This part stays in a mobile robot and holds its 4.5 kg battery down and from behind, while the battery itself slides in and out at the front; if the robot topples, it takes 44 N. With the datum on the floor plate under the battery's middle and y forward, the battery, its edges rounded to 4 mm radius, fills y = -92 to 92 mm and z = 1.5 to 131.5 mm, M4 screws come up through the floor at (±11, -110), where a 1.5 mm sheet lies on it, and a deck's underside at z = 160 has M3 threads at (±11, 114). A loose gate closes the front: its back lies in the plane y = 99 and it needs an M5 thread at z = 144, and the yearly number is 150.

One strip can serve as back stop, hold-down and anchor for the gate if it climbs in two steps. I bend it from 40 x 3 mm flat steel bar, then drill, tap and zinc plate it.

The foot lies behind the battery with two M4 threads. The first rise touches the battery's rear face. The strip then runs forward 1 mm above the battery, so that it slides freely. The second rise has its front face at y = 99, where the gate bears, with the M5 thread in it. The end lies flat under the deck with two 3.4 mm holes. Nothing hangs in front of the battery.

If the robot lies upside down, the 191 mm run carries 44 N at its middle: 44 × 191 / 4 over a section modulus of 60 mm³ gives 35 MPa, far below the 235 MPa yield.

The part in FreeCAD (millimetres):

```python
"""Battery strap. Stays in the robot: it rises behind the battery, runs over it, and ends under the deck.

Here z = 0 is the ground, 30 mm below the datum on the floor plate.
"""

import FreeCAD as App
import Part
from FreeCAD import Vector

CLEAR = {2: 2.4, 3: 3.4, 4: 4.5, 5: 5.5, 6: 6.6}
FLOOR_Z = 22
FLOOR_T = 8
DECK_Z = 190
FLOOR_TOP = FLOOR_Z + FLOOR_T
BATTERY = (120, 184, 130)
TRAY_T = 1.5
PAD_SQUEEZED = 7
STRAP_W, STRAP_T, STRAP_PITCH, STRAP_FOOT_Y, STRAP_TOP_Y, STRAP_END = 40, 3, 22, -110, 114, 8
GATE_Y = BATTERY[1] / 2 + PAD_SQUEEZED
GATE_SCREW_Z = 174
BATTERY_Z = FLOOR_TOP + TRAY_T
BATTERY_TOP = BATTERY_Z + BATTERY[2]
AHEAD = Vector(0, 1, 0)


def holes(points, d):
    """Round holes from the ground up to the deck."""
    return [Part.makeCylinder(d / 2, DECK_Z, Vector(x, y, 0)) for x, y in points]


def strip(line, t, r=None):
    """Section of a bent sheet along its middle line; the inner radius is one thickness unless given."""
    r = (r or t) + t / 2
    points = [Vector(0, y, z) for y, z in line]
    across = Vector(1, 0, 0)
    sides, starts, ends = [], [], []
    for offset in (t / 2, -t / 2):
        edges = []
        start = points[0] + across.cross((points[1] - points[0]).normalize()) * offset
        starts.append(start)
        for a, b, c in zip(points, points[1:], points[2:]):
            u = (b - a).normalize()
            v = (c - b).normalize()
            centre = b + (v - u) * r
            first = b - u * r + across.cross(u) * offset
            last = b + v * r + across.cross(v) * offset
            middle = centre + (u - v).normalize() * centre.distanceToPoint(first)
            edges.append(Part.LineSegment(start, first).toShape())
            edges.append(Part.Arc(first, middle, last).toShape())
            start = last
        end = points[-1] + across.cross((points[-1] - points[-2]).normalize()) * offset
        edges.append(Part.LineSegment(start, end).toShape())
        ends.append(end)
        sides.append(edges)
    head = Part.LineSegment(ends[0], ends[1]).toShape()
    foot = Part.LineSegment(starts[1], starts[0]).toShape()
    return Part.Face(Part.Wire(sides[0] + [head] + sides[1][::-1] + [foot]))


STRAP_FEET, STRAP_TOPS = ([(s * STRAP_PITCH / 2, y) for s in (-1, 1)] for y in (STRAP_FOOT_Y, STRAP_TOP_Y))
STRAP_YS = (STRAP_FOOT_Y - STRAP_END, -(BATTERY[1] + STRAP_T) / 2, GATE_Y - STRAP_T / 2, STRAP_TOP_Y + STRAP_END)
STRAP_ZS = (BATTERY_Z + STRAP_T / 2, BATTERY_TOP + 1 + STRAP_T / 2, DECK_Z - STRAP_T / 2)
STRAP_LINE = [(y, z) for k, z in enumerate(STRAP_ZS) for y in STRAP_YS[k:k + 2]]

section = strip(STRAP_LINE, STRAP_T).translated(Vector(-STRAP_W / 2, 0, 0))
strap = section.extrude(Vector(STRAP_W, 0, 0))
strap = strap.cut(holes(STRAP_FEET, 4))
strap = strap.cut(holes(STRAP_TOPS, CLEAR[3]))
strap = strap.cut(Part.makeCylinder(5 / 2, STRAP_T, Vector(0, GATE_Y - STRAP_T, GATE_SCREW_Z), AHEAD))

result = strap
Part.show(result)
```
